The inner half of a mobility robot's right armrest covers a seat-side plate 6.35 mm thick and meets the outer half at the plate's mid-plane. From the rear end of the plate's level top edge, x rearward and z up in mm, the outer half's outline runs along z = 3.6 to x = -357, then down through (-407, -71) to (-437, -226), with radii of 60 and 90 mm at the first two corners. Two M5 posts at (-265, -86) and (-45, -41) end 14.2 mm from the mid-plane. A tongue of the plate, from z = -71 to -47, leaves through the front edge. A seat cushion, its top at z = -155, lies 21 mm from the mid-plane. The lap belt leaves the plate below z = -190 and then rises 18 mm from the mid-plane. An arm presses down with 760 N. Five a year.

The arm's load should not hang on two screws. I form the liner as a shallow ABS pan, 3 mm thick, whose top wall lies on the plate's edge and passes 760 N straight into it.

The pan is 17.2 mm deep. It sits against the posts and stays about 1 mm inside the belt. Its sides have 8 degrees of draft for the mould, and a 9 mm edge radius is kind to the rider's arm and thigh.

The lower edge is trimmed at z = -186. That is above the point where the belt comes out, and below the cushion's top, which hides the cut. The rear is trimmed open just ahead of the top edge's end.

At the front, a notch 28 mm high and 4.2 mm deep is milled into the rim. It clears the tongue by 2 mm above and below and by 1 mm at its side. Two 5.5 mm holes take the screws.

CAD program (build123d, mm):

```python
"""Right armrest liner.

x runs rearward and y up; the rear end of the plate's level top edge is at (135, 786.4).
z = 0 is the plate's mid-plane, and z grows toward the rider.
"""

import math
from build123d import *

CLEAR = {3: 3.4, 4: 4.5, 5: 5.5, 6: 6.6, 8: 9, 10: 11}
QUARTER = 6.35
TONGUE_Z = (715, 739)
WALL = 3
GLUE_LINE = 0.18
ARMREST = [(-302, 560, 20), (-272, 715, 90), (-222, 790, 60), (165, 790, 20), (165, 560, 20)]
ARMREST_CUT = (125, 600)
ARMREST_POST = 11
LINER_SCREWS = [(-130, 700), (90, 745)]
NOTCH_X, NOTCH_DEPTH = (-280, -240), 4.2  # where the tongue leaves the right armrest
ARMREST_DEPTH = QUARTER / 2 + ARMREST_POST + WALL
DISH_DRAFT, DISH_EDGE = 8, 9


def grid(dx, dy, about=(0, 0)):
    return [(about[0] + i * dx / 2, about[1] + j * dy / 2) for i in (-1, 1) for j in (-1, 1)]


def top(z):
    return Plane.XY.offset(z)


def block(x0, x1, y0, y1, z0, z1):
    return Solid.make_box(abs(x1 - x0), abs(y1 - y0), abs(z1 - z0), Plane((min(x0, x1), min(y0, y1), min(z0, z1))))


def outline(corners, radius=0):
    """A face inside corners (x, y) or (x, y, radius)."""
    with BuildSketch(mode=Mode.PRIVATE) as sketch:
        Polygon(*[c[:2] for c in corners], align=None)
        for c in corners:
            if r := c[2] if len(c) > 2 else radius:
                fillet(sketch.vertices().sort_by_distance((*c[:2], 0))[0], r)
    face = sketch.face()
    return face if face.normal_at().Z > 0 else -face


def rounded(long, wide, radius, about=(0, 0)):
    return outline([grid(long, wide, about)[k] for k in (0, 2, 3, 1)], radius)


def raised(face, z0, z1, mode=Mode.ADD):
    extrude(Pos(0, 0, z0) * face, z1 - z0, dir=(0, 0, 1), mode=mode)


def holes(face, spots, d, depth):
    with Locations(*[face.location * Pos(*spot) for spot in spots]):
        Hole(d / 2, depth)


def dish(corners, depth, inset=0):
    """A shallow pan over z = 0, with draft and a rounded edge."""
    lean, below = math.tan(math.radians(DISH_DRAFT)), 10
    rim = outline(corners).outer_wire().offset_2d(below * lean - inset * math.hypot(1, lean))
    pan = Solid.extrude_taper(Pos(0, 0, -below) * Face(rim), Vector(0, 0, below + depth - inset), DISH_DRAFT)
    return pan.fillet(DISH_EDGE - inset, pan.faces().sort_by(Axis.Z)[-1].edges())


def shell(body, trim, screws=()):
    """The skin of body inside the block trim, with a hole for a panel screw on each of the planes."""
    with BuildPart() as part:
        add(body(0) & trim)
        add(body(WALL), mode=Mode.SUBTRACT)
        for floor in screws:
            holes(floor.offset(1), [(0, 0)], CLEAR[5], WALL + 2)
    return part.part


def armrest_body(inset=0):
    return dish(ARMREST, ARMREST_DEPTH, inset)


def tongue_notch():
    return rounded(NOTCH_X[1] - NOTCH_X[0], TONGUE_Z[1] - TONGUE_Z[0] + 4, 5, (sum(NOTCH_X) / 2, sum(TONGUE_Z) / 2))


screws = LINER_SCREWS
ways = ()
notched = True

face = top(ARMREST_DEPTH)
with BuildPart() as part:
    add(shell(armrest_body, block(-400, ARMREST_CUT[0], ARMREST_CUT[1], 900, GLUE_LINE / 2, 50), [face.shift_origin((*p, ARMREST_DEPTH)) for p in screws]))
    if ways:
        holes(face, ways, 13, WALL)
    if notched:
        raised(tongue_notch(), 0, NOTCH_DEPTH, Mode.SUBTRACT)

result = part.part
```
